Two 12 mm rods lift the splash cover of a wafer washer by 80 mm, and where each comes up through the wet chamber's floor it needs a tight post that carries its guide bush. Heights count from the deck on which the post stands: the lifting cylinder's M22 nose sticks up 5 mm, the chamber's 2 mm floor lies at about 13 to 15, the rod's foot travels from 13 to 93, and the cover's ear comes down to 185. The bush is 18 mm across and 22 long, with a 24 mm brim that stands 6 mm high, and the raised rod must still reach 10 mm below it; a bowl's wall stands 30 mm from the rod's axis, hot cleaner and water splash the post, and the yearly need is 48.

The raised rod sets the height. Its foot stops at 93 mm and must reach 10 mm below the bush, so the bush's seat begins at 103 and the post ends at 125. That also puts the bush's seat, at its top, 110 mm above the wet floor, and the ear still stops 54 mm over its brim.

I turn the post from 316L bar and weld it into the chamber's floor all round, so the only way down for liquid is past the bush's wiper. The diameter of 30 mm leaves a flat of 26 inside the top chamfer for the 24 mm brim, and 15 mm to the bowl.

Inside, a 14 mm bore clears the rod by 1 mm all round. At the foot a recess, 23 mm across and 7 deep, goes over the cylinder's nose. It ends well below the floor, so the weld meets a wall of 8 mm and not the 3.5 mm beside the recess.

CAD program (CadQuery, mm):

```python
"""Rod tower."""

import cadquery as cq

LEAD_IN = 0.5
NOSE_D = 22
ROD_TOWER_D, ROD_TOWER_H, ROD_BUSH = 30, 125, (18, 22)  # raised, the rod still reaches 10 below its bush
TOWER_BORE = 14


def make_rod_tower():
    """Stands on the deck over a cylinder's nose, and is seal-welded into the chamber's floor."""
    return (
        cq.Workplane("XY")
        .circle(ROD_TOWER_D / 2)
        .extrude(ROD_TOWER_H)
        .faces(">Z")
        .edges()
        .chamfer(2)
        .faces(">Z")
        .workplane()
        .cboreHole(TOWER_BORE, *ROD_BUSH)
        .faces(">Z")
        .edges(cq.selectors.RadiusNthSelector(0))
        .chamfer(LEAD_IN)
        .faces("<Z")
        .workplane()
        .hole(NOSE_D + 1, 7)
    )


result = make_rod_tower()
```
